A robot's battery slides into its back and must lock by itself, then come free with two fingers. This is the sliding catch, one at each side of the pack, 400 a year. Measured inward from the pack's side face, its pocket runs from 5 to 29.5 mm and is 20.6 mm high and 9.6 mm deep; a slot of 16.6 x 5.6 mm leads from it to the side, along the pocket's floor, which ends 0.5 mm short of the side face. The finger opening lies from 7 to 22.5 mm and is 16 mm high. A spring of 5 mm diameter, 15 mm long as fitted, pushes outward from 35 mm, its axis 4.8 mm above that floor. The catch holds behind a collar that is 3 mm thick and clears the pack by 0.8 mm, must draw back flush, and carries 300 N in a fall.

The slider is 20 x 20 x 9 mm, which leaves 4.5 mm of travel in the pocket. Its tongue is 16 mm wide and 5 mm thick and stands 4 mm out of the pack, so it catches the collar's full 3 mm, with 0.2 mm to spare, and still draws back inside the side face. The leading side slopes over the last 4 mm, so pushing the pack in moves the catch; the other side is flat and holds. At 300 N, acting 2.8 mm beyond the edge of the floor that backs it, bending is 300 x 2.8 / 67 = 13 MPa, low for sintered PA12. A finger pocket of 11 x 16 mm is 7 mm deep and leaves a 2 mm floor. The spring sits in a 5.6 mm hole, 5 mm deep, which keeps it in line. Sintering forms pocket, wedge and cross hole in one piece.

The part in build123d (millimetres):

```python
"""Battery latch. A slider with a finger pocket; its wedge tongue catches behind the collar.
x points out of the pack; x = 0 is the slider's outer end, 5 mm inside the pack's side face when locked. z = 0 is its underside, toward the pocket's floor."""

import math
from build123d import *

X = Vector(1, 0, 0)
Z = Vector(0, 0, 1)
LATCH_L = 20
LATCH_H = 20
LATCH_T = 9
TONGUE = (9, 5)
SPRING = (5, 0.5, 15, 20)


def at_y(y):
    """Sketch plane (x, z); it extrudes toward -y."""
    return Plane.XZ.offset(-y)


def at_z(z):
    return Plane.XY.offset(z)


def seat(origin, out, side):
    """A face at origin that looks along out, with its -y toward side."""
    return Plane(origin, x_dir=Vector(out).cross(Vector(side)), z_dir=out)


def belt(*wheels):
    """The outline of a belt that runs anticlockwise round wheels (x, y, r); a negative r presses on it from outside."""
    runs = []
    for (ax, ay, ar), (bx, by, br) in zip(wheels, wheels[1:] + wheels[:1]):
        way = math.atan2(by - ay, bx - ax) + math.asin((ar - br) / math.hypot(bx - ax, by - ay))
        out = Vector(math.sin(way), -math.cos(way))
        runs.append((Vector(ax, ay) + out * ar, Vector(bx, by) + out * br))
    edges = []
    for (a, b), (c, _) in zip(runs, runs[1:] + runs[:1]):
        edges.append(Edge.make_line(a, b))
        if (c - b).length > 1e-6:
            edges.append(Edge.make_tangent_arc(b, b - a, c))
    return Face(Wire(edges))


def outline(*points):
    """An anticlockwise polygon through (x, y) or (x, y, corner radius)."""
    wheels = []
    for before, p, after in zip(points[-1:] + points[:-1], points, points[1:] + points[:1]):
        here, r = Vector(*p[:2]), p[2] if len(p) > 2 else 0
        u, v = (Vector(*before[:2]) - here).normalized(), (Vector(*after[:2]) - here).normalized()
        centre = here + (u + v).normalized() * r / math.sin(math.acos(u.dot(v)) / 2)
        wheels.append((centre.X, centre.Y, math.copysign(r, v.cross(u).Z)))
    return belt(*wheels)


def rectangle(x0, x1, y0, y1, r=0):
    return outline((x0, y0, r), (x1, y0, r), (x1, y1, r), (x0, y1, r))


def pad(plane, face, amount, mode=Mode.ADD):
    extrude(plane * face, amount=amount, dir=plane.z_dir, mode=mode)


def pocket(plane, face, amount):
    pad(plane, face, amount, Mode.SUBTRACT)


def chamfered(profile):
    """A turned profile (diameter, z) or (diameter, z, chamfer) as plain (radius, z) corners."""
    points, out = [Vector(p[0] / 2, p[1]) for p in profile], []
    for k, p in enumerate(profile):
        ends = (points[k - 1], points[(k + 1) % len(points)]) if len(p) > 2 else ()
        out += [points[k] + (end - points[k]).normalized() * p[2] for end in ends] or [points[k]]
    return [(p.X, p.Y) for p in out]


def spun(profile):
    return Solid.revolve(Face(Wire.make_polygon([(r, 0, z) for r, z in chamfered(profile)])), 360, Axis.Z)


def bore(face, points, *steps, lead=0, above=0):
    """Stepped holes (diameter, depth) into a face, with a lead-in chamfer; above clears a curved face."""
    profile = [(0, above), (steps[0][0] + 2 * lead, above)] + [(steps[0][0], -lead)] * bool(lead)
    for (d, depth), after in zip(steps, [*steps[1:], (0, 0)]):
        profile += [(d, -depth), (after[0], -depth)]
    tool = spun(profile)
    add([face.location * Pos(*p) * tool for p in points], mode=Mode.SUBTRACT)


long, thick = TONGUE
with BuildPart() as p:
    pad(Plane.XY, rectangle(-LATCH_L, 0, -LATCH_H / 2, LATCH_H / 2), LATCH_T)
    pad(at_y(LATCH_H / 2 - 2), outline((0, 0), (long - 4, 0), (long, thick - 1.2), (long, thick), (0, thick)), LATCH_H - 4)
    pocket(at_z(LATCH_T), rectangle(-13, -2, 2 - LATCH_H / 2, LATCH_H / 2 - 2, 2), 2 - LATCH_T)
    bore(seat((-LATCH_L, 0, LATCH_T / 2), -X, Z), [(0, 0)], (SPRING[0] + 0.6, 5))

result = p.part
```
